The upright back plate of a carton gripper carries its press. Heights are below the tool face; widths are from the middle.

Two side plates, 200 mm apart, are screwed to its edges with M6 from 110 to 950 mm down. On the front runs a guide rail, 23 mm wide, with seven M6 every 60 mm from 166 mm down. On the back sits a valve block with two M6, 57 mm to each side, at 995 mm. Three clips hold leads and hoses with an M6 each: two on the back, 76 mm to each side at 770 mm, and one on the top edge, 37 mm to the right as seen from behind. Behind the plate a cylinder pushes down with 2,500 N, 140 mm from the plate's middle. Its shelf stands on two knees with M8 threads 85 mm to each side, at 550 and 690 mm.

The cylinder drives the slide in front through a tongue 48 mm wide. Tongue and rib fill 648 to 717 mm when up, and travel 160 mm down. The gripper counts against the robot's payload. 400 a year.

The plate closes a box between the side plates, so it needs flatness and good threads more than bulk. I choose 6061-T6, 12.7 mm thick: light, stiff enough to back the rail, and thick enough for M6 threads in its edges. Seven go in each edge, 140 mm apart.

It is 200 mm wide and runs from 70 to 1,040 mm down. The tongue passes through a window 56 mm wide, from 640 to 882 mm. That leaves 4 mm on each side, and at least 5 mm above and below at the ends of travel.

The cylinder's offset makes 2,500 × 0.14 = 350 N m. The knees' screws are 140 mm apart in height, so each row takes 2,500 N, 1,250 N a screw. They pass through 9 mm holes, 15 mm from the plate's edges.

Laser cutting makes outline and window; the close holes are drilled and tapped in a jig. It is left unpainted.

CAD program (CadQuery, mm):

```python
"""Gripper spine."""

import cadquery as cq

PITCH = {6: 1}
CLEAR = {8: 9}
THICK = 12.7

GRIP_W = 200
SPINE_Y, SPINE_SLOT = (-1040, -70), (-882, -640, 56)
KNEE_Z = 85
KNEE_SCREWS = (-550, -690)
RAIL_TOP = -151
RAIL_SCREWS = [(0, RAIL_TOP - 15 - 60 * k) for k in range(7)]
VALVE_Y = -995
VALVE_SCREWS = [(x, VALVE_Y) for x in (-57, 57)]
SIDE_SCREWS = range(-110, -1000, -140)
SPINE_CLIPS = [(-76, -770), (76, -770)]
SPINE_TOP_CLIP = (-37, SPINE_Y[1], THICK / 2)


def tapped(body, plane, places, m, depth):
    """Tapped holes that go down from the plane, with the pilot three pitches deeper."""
    return (
        body.copyWorkplane(cq.Workplane(plane))
        .pushPoints(places)
        .hole(m - PITCH[m], depth + 3 * PITCH[m])
        .pushPoints(places)
        .hole(m, depth)
    )


y0, y1, wide = SPINE_SLOT

window = (
    cq.Workplane("XY")
    .moveTo(0, (y0 + y1) / 2)
    .rect(wide, y1 - y0)
    .extrude(THICK)
    .edges("|Z")
    .fillet(5)
)

spine = (
    cq.Workplane("XY")
    .moveTo(0, sum(SPINE_Y) / 2)
    .rect(GRIP_W, SPINE_Y[1] - SPINE_Y[0])
    .extrude(THICK)
    .cut(window)
    .pushPoints([(x, y) for x in (-KNEE_Z, KNEE_Z) for y in KNEE_SCREWS])
    .circle(CLEAR[8] / 2)
    .cutThruAll()
)

# M6 in both long edges, which stand between the gripper's side plates
for side in (-1, 1):
    edge = cq.Plane(origin=(side * GRIP_W / 2, 0, THICK / 2), xDir=(0, 1, 0), normal=(side, 0, 0))
    spine = tapped(spine, edge, [(y, 0) for y in SIDE_SCREWS], 6, 18)

top = cq.Plane(origin=SPINE_TOP_CLIP, xDir=(1, 0, 0), normal=(0, 1, 0))
spine = tapped(spine, top, [(0, 0)], 6, 15)

face = cq.Plane(origin=(0, 0, THICK), xDir=(1, 0, 0), normal=(0, 0, 1))
result = tapped(spine, face, RAIL_SCREWS + VALVE_SCREWS + SPINE_CLIPS, 6, 15)
```
